The stem turns a ceramic valve disc from a handle, through 90 degrees, under up to 4 N m of torque or 4 N m of bending from a push on the lever. From the valve seat as datum, the disc's top is at 10.4 mm, with a recess 3.2 wide, 11.2 long and 1.7 deep; stop lugs with faces 4.25 mm off axis stand from 10.8 to 14.8 in a 15.8 mm pocket; a 12.2 mm recess above them ends at 16.4 against a 1 mm thrust washer of 9.2 mm bore; a 9 mm bore runs on to 35.5; and the handle's 20-tooth socket, 7.6 over 6.8 mm, spans 46 to 57. It must hold back drinking water at 16 bar proof and 75 °C, must not be blown out or pushed in, and is made 100,000 times a year.

Hard-drawn brass CW617N with 350 MPa yield turns easily and suits the water. The stem is turned from bar, its head milled and its spline hobbed.

From the disc upward, an 11 x 3 mm tongue drives and centres the disc. A 14 mm head with flats 8.5 mm apart meets the lugs, and an 11.8 mm collar bears on the washer. The collar is wider than the 9 mm bore, so pressure cannot push the stem out. A size 7 clip just beyond the bore stops it going in.

The shank is 8.94 mm. Two grooves of 6.6 mm root squeeze 1.5 mm O-rings by 20%. Between handle and lugs these are the weakest sections in torsion: 16 × 4000/(π × 6.6³) = 71 MPa.

Below the spline, a 6.8 mm neck lets the hob run out. Bending there is 32 × 4000/(π × 6.8³) = 130 MPa. A cone joins it to the shank, and 0.8 mm chamfers lead the spline into its socket.

CAD program (CadQuery, mm):

```python
"""Stem."""

import math
import cadquery as cq

MOUTH_Z = 56.5
SEAT_Z = 30
EASE = 0.4  # chamfers and small clearances
SHOULDER_H = 2.5
HEX_H = 6.5
SEAL_H = 4.4
SQUEEZE = 0.6
FIXED_H = 2.6
MOVING_H = 4
HEAD_D, HEAD_AF, HEAD_H = 14, 8.5, 4
TONGUE_D, TONGUE_W, TONGUE_H = 11, 3, 1.5
COLLAR_D = 11.8
COLLAR_H = 1
STEM_BORE, STEM_PLAY = 9, 0.06
RING_ROOT, RING_W, RING_ZS = 6.6, 2, (23, 28)
CLIP_BORE = 7
CLIP_GROOVE = 0.95
CLIP_PLAY = 0.3
SPLINE_D, SPLINE_ROOT, TEETH, SPLINE_L, SPLINE_LEAD = 7.6, 6.8, 20, 11, 0.8  # 7.6 x 20 tap serration
TOOTH_FOOT, TOOTH_CREST = 0.43, 0.12  # half widths; the hobbed flanks are slightly curved
SHANK_END, STEM_END = 40, 57
SHOULDER_Z = MOUTH_Z - SEAT_Z
SHELL_END = SHOULDER_Z + SHOULDER_H + HEX_H
FIXED_Z = SEAL_H - SQUEEZE
MOVING_Z = FIXED_Z + FIXED_H
HEAD_Z = MOVING_Z + MOVING_H
FOOT_Z = HEAD_Z - TONGUE_H
WASHER_Z = HEAD_Z + HEAD_H + COLLAR_H
FLAT_H = TONGUE_H + HEAD_H + EASE / 2
CLIP_Z = SHELL_END + CLIP_PLAY
NECK_Z = SHANK_END + (STEM_BORE - STEM_PLAY - SPLINE_ROOT) / 2
SPLINE_Z = STEM_END - SPLINE_L


def spline_points():
    """The outline of the spline."""
    root, tip = SPLINE_ROOT / 2, SPLINE_D / 2
    tooth = [(root, -TOOTH_FOOT), (tip, -TOOTH_CREST), (tip, TOOTH_CREST), (root, TOOTH_FOOT)]
    corners = [(r, math.tau * k / TEETH + aside / r) for k in range(TEETH) for r, aside in tooth]
    return [(r * math.cos(a), r * math.sin(a)) for r, a in corners]


def stem_outline():
    """The turned outline of the stem as (r, z), from the tongue to the spline's end."""
    head, collar, shank, root, clip, neck, spline = (d / 2 for d in (HEAD_D, COLLAR_D, STEM_BORE - STEM_PLAY, RING_ROOT, CLIP_BORE, SPLINE_ROOT, SPLINE_D))
    grooves = [(root, z - RING_W / 2, RING_W) for z in RING_ZS] + [(clip, CLIP_Z, CLIP_GROOVE)]
    return [(TONGUE_D / 2, FOOT_Z), (TONGUE_D / 2, HEAD_Z), (head, HEAD_Z), (head, HEAD_Z + HEAD_H),
            (collar, HEAD_Z + HEAD_H), (collar, WASHER_Z), (shank, WASHER_Z),
            *[p for r, z, w in grooves for p in ((shank, z), (r, z), (r, z + w), (shank, z + w))],
            (shank, SHANK_END), (neck, NECK_Z), (neck, SPLINE_Z), (spline, SPLINE_Z + SPLINE_LEAD),
            (spline, STEM_END - SPLINE_LEAD), (spline - SPLINE_LEAD, STEM_END)]


stem = (
    cq.Workplane("XZ")
    .polyline([(0, FOOT_Z), *stem_outline(), (0, STEM_END)])
    .close()
    .revolve(360, (0, 0, 0), (0, 1, 0))
)

# Flats that meet the shell's lugs, and the tongue that drives and centres the disc
for width, height in (HEAD_AF, FLAT_H), (TONGUE_W, TONGUE_H):
    flats = (
        cq.Workplane("XY", origin=(0, 0, FOOT_Z))
        .rarray(width + HEAD_D, 1, 2, 1)
        .rect(HEAD_D, HEAD_D)
        .extrude(height)
    )
    stem = stem.cut(flats)

tooth_gaps = (
    cq.Workplane("XY", origin=(0, 0, STEM_END))
    .circle(STEM_BORE / 2)
    .polyline(spline_points())
    .close()
    .extrude(-SPLINE_L)
)

result = stem.cut(tooth_gaps)
```
